Two of these plates form the upper arm of a small desktop robot, one on each side of its servos, with 80 mm between shoulder and elbow axes. On the driven side each end meets a 21 mm servo horn with a 7.8 mm pilot, 2 mm high, and M2.5 threads on a 16 mm circle. On the idle side the same threads are in a disc that holds a 10 mm ball bearing; the plate must keep the bearing in but leave its 5.5 mm screw head free. The driven plate takes up to 1.96 N m, the servo's stall. Low weight matters, since the shoulder lifts it. Yearly need: 2,000, used indoors.

I want one shape for both sides. An 8 mm hole at each axis allows it: it fits over the 7.8 mm pilot, passes the 5.5 mm screw head and still covers the rim of the 10 mm bearing.

The plate is laser cut from 3 mm 5052-H32 aluminium, 25 mm wide with round ends. Three 2.9 mm holes at each end take the screws; the fourth place is given up to a slot. The two slots are 16 mm wide and save nearly 7 g a plate. A bridge between them carries one 2.9 mm and two 5 mm holes.

That bridge has the smallest modulus, 153 mm³, and at stall sees at most 1,960 / 153 = 13 MPa. The 4.5 mm strips beside the 36.5 mm slot see more. If the arm is blocked at the elbow, the stalled servo pushes there with 1,960 / 80 = 24.5 N. Half of that bends each strip over half the slot's length: 12.25 x 18.25 = 224 N mm on a modulus of 3 x 4.5² / 6 = 10.1 mm³, or 22 MPa. The bending of the whole section adds up to 1,960 / 231 = 8.5 MPa. That makes about 31 MPa, and 5052-H32 yields at about 190 MPa, so strength is not in question.

The part in CadQuery (millimetres):

```python
"""Upper arm plate."""

from math import cos, radians, sin
import cadquery as cq

PLATE = 3
CLEAR_M25 = 2.9
HORN_PCD = 16
PILOT_HOLE = 8
UPPER_L, LINK_W, SLOT_W, SLOT_R = 80, 25, 16, 4
UPPER_SLOTS = ((8, 44.5), (55, 72))
BRIDGE_AT, BRIDGE_HOLE_D, BRIDGE_HOLES = 49.5, 5, 16


def polar(radius, angle):
    return radius * cos(radians(angle)), radius * sin(radians(angle))


def three_screws(facing, x=0):
    """Three of a horn's four holes; the fourth lies under the link's slot."""
    return [(x + u, v) for u, v in (polar(HORN_PCD / 2, facing + turn) for turn in (-90, 0, 90))]


def link_slot(start, end):
    return (
        cq.Workplane("XY")
        .box(end - start, SLOT_W, PLATE, centered=(True, True, False))
        .edges("|Z")
        .fillet(SLOT_R)
        .translate((-(start + end) / 2, 0, 0))
    )


plate = (
    cq.Workplane("XY")
    .pushPoints([(-UPPER_L / 2, 0)])
    .slot2D(UPPER_L + LINK_W, LINK_W)
    .pushPoints([(0, 0), (-UPPER_L, 0)])
    .circle(PILOT_HOLE / 2)
    .pushPoints(three_screws(0) + three_screws(180, -UPPER_L) + [(-BRIDGE_AT, 0)])
    .circle(CLEAR_M25 / 2)
    .pushPoints([(-BRIDGE_AT, -BRIDGE_HOLES / 2), (-BRIDGE_AT, BRIDGE_HOLES / 2)])
    .circle(BRIDGE_HOLE_D / 2)
    .extrude(PLATE)
)
for start, end in UPPER_SLOTS:
    plate = plate.cut(link_slot(start, end))

result = plate
```
